Design the side wall for the drop chute of a deposit safe; two per safe, 1600 a year. A tilting hopper turns between the two walls, and cash bags up to 260 mm wide fall between them into a locker.

Take the hopper's pivot axis as datum. The body's front panel has its inner face 10 mm ahead of it, the back panel 492 mm behind it. The roof is 175 mm above, and the locker frame's top flange 126 mm below. The walls' inner faces are 308 mm apart. A toothed baffle, 308 mm wide, is welded between them.

On each side a bronze bush turns in the wall: journal 12 mm in diameter and 5 mm long, between 16 mm shoulders. Welding will leave the walls slightly out of place, and the hopper must still turn freely. The hopper weighs 3.7 kg, and somebody may tug it with 200 N.

One plate can be recess wall, bearing and chute wall at once. It runs from the front panel to the back and from the locker's flange to the roof, 502 x 301 mm, so a falling bag finds no gap at the side, and the front and top edges can be welded to the body. The back panel closes the body last, so the back edge only stands against it.

It is 3 mm S235, cut by laser, with no bends. On a 5 mm journal that leaves 2 mm of end play, which takes up the scatter of the welded walls. The hole is 12.4 mm, 0.4 mm over the journal.

Load doesn't decide the thickness. Even if one side took the whole 200 N tug and the hopper's weight, the pressure would be about 236 / (12 x 3) = 7 MPa. The hole leaves only 3.8 mm to the front edge, but that edge stands against the front panel and is welded to it above and below the hole. The bead must stop 10 mm short of the pivot axis from either side, because the 16 mm shoulders turn only 10 - 8 = 2 mm from the panel. Both sides use the same blank.

CAD program (CadQuery, mm):

```python
"""Cheek. A wall of the hopper's recess and of the chute behind it."""

import cadquery as cq

D = 508
H = 1010
T = 3
DOOR_Z = 364
RECESS_H = 672
BACK_Y = D - T
ROOF_Z = H - T
HEAD_Z = DOOR_Z + RECESS_H / 2 + T
PIVOT_Y = 13
PIVOT_Z = 832
SLEEVE_D = 12
PLAY = 0.4

cheek = (
    cq.Workplane("YZ")
    .moveTo(T - PIVOT_Y, HEAD_Z + T - PIVOT_Z)
    .rect(BACK_Y - T, ROOF_Z - HEAD_Z - T, centered=False)
    .moveTo(0, 0)
    .circle((SLEEVE_D + PLAY) / 2)
    .extrude(T / 2, both=True)
)

result = cheek
```
